Two side plates carry a pinion and a rack gear between the walls of a trolley. One design should serve left and right; four a year. In mm, x and y count from the rack gear's axis.

- The pinion's axis is at y = 189. Both shafts come with bearings pressed on, 100 in diameter and 31 wide, which must slide in by hand.
- Bearing covers have four M8 screws on a 120 circle.
- The gears need 80 between the plates.
- Wall faces: x = −383.6 and 216.4, with a 3 mm shim at the latter. Both have 17.5 holes at y = −66.5, 178.5 and 243.5, and a 20 mm dowel hole at y = 33.5.
- Two ties with 20 mm ends join the plates at (−280, 115) and (150, 115).
- The rack's teeth reach up to y = −120.5.
- Load per plate: 30 kN along x at the rack gear, 16 kN at the pinion.
- Once the mesh is set, the plate must return to its place after removal.
- The milling machine takes 650 mm.

The distance between the two bearing seats sets the mesh, so both are bored in one set-up, and the tie seats with them. That keeps the plates square to each other. At 597 × 380 mm the piece fits the milling machine. It starts as sawn flat bar of S355.

35 mm of thickness covers the 31 mm bearing and leaves 9.5 mm beside the M16 threads in the end edges. The bearing presses on its seat with 30,000 / (100 × 31) = 10 MPa. Below the rack gear's seat 56 mm of steel remain, and the lower edge clears the rack's teeth by 14 mm.

The bearings slide in, so the seats have a 1 mm lead-in. It is cut on both faces, which lets the same part serve left and right.

Three M16 threads in each end take the wall screws. Next to them is a blind 20 mm dowel seat, reamed through the wall once the mesh is right, so the plate finds its place again.

The model, in OpenSCAD:

```openscad
// Gear cheek. Its origin is the axis of the rack gear. It serves left and right, so its bearing seats have a lead-in on both faces.

$fn = 96;

PLATE = 20;
SHEET = 3;
M16_PITCH = 2;
CHAMFER = 1;
SHIM = 6;
MODULE = 6;
TOOTH_PITCH = PI * MODULE;
PLATFORM_FRONT = 175;
FLOOR_Z = 850;
FLOOR_TOP = FLOOR_Z + PLATE;
RACK_H = 100;
RACK_LINE = FLOOR_TOP + SHIM + RACK_H - MODULE;
COVER_ANGLES = [45, 135, 225, 315];
WALL_Y = [4340, 4720, 5340];
GEAR_TEETH = 42;
PINION_TEETH = 21;
MESH_LIFT = 0.5; // room for errors of height between rails and rack
GEAR_Y = PLATFORM_FRONT + 262 * TOOTH_PITCH;
GEAR_Z = RACK_LINE + MODULE * GEAR_TEETH / 2 + MESH_LIFT;
PINION_Z = GEAR_Z + MODULE * (GEAR_TEETH + PINION_TEETH) / 2;
GEAR_BEARING = [55, 100, 40, 71]; // BS2-2211-2RS, sealed and greased for life
GEAR_COVER_CIRCLE = 120;
CHEEK_T = 35;
CHEEK_Z = [990, 1370];
CHEEK_BOLTS_Z = [1030, 1275, 1340];
CHEEK_TIE_SEAT = 20;
CHEEK_TIE_AT = [[-280, 115], [150, 115]];
DOWEL_SEAT = 19.96;
DOWEL_DEPTH = 34;
DOWEL_Z = 1130;
CHEEK_Y = [WALL_Y[1] + PLATE / 2, WALL_Y[2] - PLATE / 2 - SHEET];

x0 = CHEEK_Y[0] - GEAR_Y;
x1 = CHEEK_Y[1] - GEAR_Y;
eps = 0.01;

module through_hole(d) {
    cylinder(d = d, h = CHEEK_T + 2 * eps, center = true);
}

// Blind thread, drilled three pitches deeper.
module tap(d, pitch, depth) {
    translate([0, 0, -eps])
        cylinder(d = d, h = depth + eps);
    blind_hole(d - pitch, depth + 3 * pitch);
}

module blind_hole(d, depth) {
    rotate_extrude()
        polygon([
            [0, -eps],
            [d / 2, -eps],
            [d / 2, depth],
            [0, depth + 0.3 * d]
        ]);
}

// Bore with a lead-in on both faces.
module bearing_seat(d) {
    r = d / 2;
    h = CHEEK_T / 2;
    rotate_extrude()
        polygon([
            [0, -h - eps],
            [r + CHAMFER + eps, -h - eps],
            [r, -h + CHAMFER],
            [r, h - CHAMFER],
            [r + CHAMFER + eps, h + eps],
            [0, h + eps]
        ]);
}

difference() {
    translate([x0, CHEEK_Z[0] - GEAR_Z, -CHEEK_T / 2])
        cube([x1 - x0, CHEEK_Z[1] - CHEEK_Z[0], CHEEK_T]);

    for (rise = [0, PINION_Z - GEAR_Z])
        translate([0, rise, 0]) {
            bearing_seat(GEAR_BEARING[1]);
            for (a = COVER_ANGLES)
                rotate([0, 0, a])
                    translate([GEAR_COVER_CIRCLE / 2, 0, 0])
                        through_hole(8);
        }

    for (end = [[x0, 90], [x1, -90]]) {
        for (z = CHEEK_BOLTS_Z)
            translate([end[0], z - GEAR_Z, 0])
                rotate([0, end[1], 0])
                    tap(16, M16_PITCH, 31);
        translate([end[0], DOWEL_Z - GEAR_Z, 0])
            rotate([0, end[1], 0])
                blind_hole(DOWEL_SEAT, DOWEL_DEPTH);
    }

    for (where = CHEEK_TIE_AT)
        translate(where)
            through_hole(CHEEK_TIE_SEAT);
}
```
